A finned aluminium plate, 76 × 112 mm, closes a window in the plastic lid of a mower's electronics housing. We need the seal between them, 30,000 a year. Measured from the window's middle, the opening is 58 × 72 mm with 4 mm corners. The plate has a groove round it, 1.4 mm deep, which starts about 1.3 mm outside the opening and ends 6.7 mm outside it. Four 2.9 mm thread-forming screws at ±32/±50 pull the plate down until metal meets plastic. They bite in plastic, so the seal must be soft. Expect rain, condensation and a plate warmed by a 6 W computer.

Since the plate seats on the lid, the groove's depth sets the squeeze and the screws can't overdo it. A 2 mm foam in a 1.4 mm groove is compressed by 30 %, enough to close against small unevenness with little force on the four screws.

Soft closed-cell foam holds water back even at a cut edge. The ring is die-cut in one piece from sheet, so it has no joint to leak.

It is 4 mm wide and runs from 2 to 6 mm outside the opening. That leaves 0.7 mm free on each side in the groove, where the foam can spread as it is pressed. The corners follow the window's at 6 mm inside and 10 mm outside, so the width stays constant all round.

The model, in build123d:

```python
"""Spreader gasket."""

from math import atan2, cos, tan
from build123d import *

ADD = Mode.ADD
CUT = Mode.SUBTRACT


def oblong(x0, x1, y0, y1, radius=0):
    return [(x1, y1, radius), (x0, y1, radius), (x0, y0, radius), (x1, y0, radius)]


FOAM = 2
FOAM_SEAL = (-2, -6)
VISION_WINDOW = oblong(-29, 29, -36, 36, 4)


def contour(corners, z=0, inset=0):
    """A closed line at height z through corners (x, y) or (x, y, radius), moved inward by inset."""
    points = [Vector(c[0], c[1], z) for c in corners]
    hand = 1 if sum(a.cross(b).Z for a, b in zip(points, points[1:] + points[:1])) > 0 else -1
    turns = []
    for k, point in enumerate(points):
        arrive, leave = (point - points[k - 1]).normalized(), (points[(k + 1) % len(points)] - point).normalized()
        bend = atan2(arrive.cross(leave).Z, arrive.dot(leave))
        point += Vector(0, 0, hand).cross(arrive + leave) * (inset / (1 + cos(bend)))
        radius = corners[k][2] if len(corners[k]) > 2 else 0
        radius = radius and max(radius - inset * hand * (1 if bend > 0 else -1), 0.5)
        reach = radius * tan(abs(bend) / 2)
        turns.append((point - arrive * reach, point + (leave - arrive).normalized() * radius * (1 / cos(bend / 2) - 1) if radius else None, point + leave * reach))
    edges = []
    for turn, following in zip(turns, turns[1:] + turns[:1]):
        if turn[1] is not None:
            edges.append(Edge.make_three_point_arc(*turn))
        edges.append(Edge.make_line(turn[2], following[0]))
    return Wire(edges)


class Lofted(BasePartObject):
    """A solid through closed lines."""

    def __init__(self, lines, smooth=False, mode=ADD):
        super().__init__(Solid.make_loft(lines, ruled=not smooth), mode=mode)


class Drafted(Lofted):
    """A plan raised through levels (height, inset)."""

    def __init__(self, corners, *levels, plane=Plane.XY, mode=ADD):
        super().__init__([plane * contour(corners, z, inset) for z, inset in levels], mode=mode)


opening = VISION_WINDOW

with BuildPart() as gasket:
    for inset, mode in zip(FOAM_SEAL[::-1], (ADD, CUT)):
        Drafted(opening, (0, inset), (FOAM, inset), mode=mode)

result = gasket.part
```
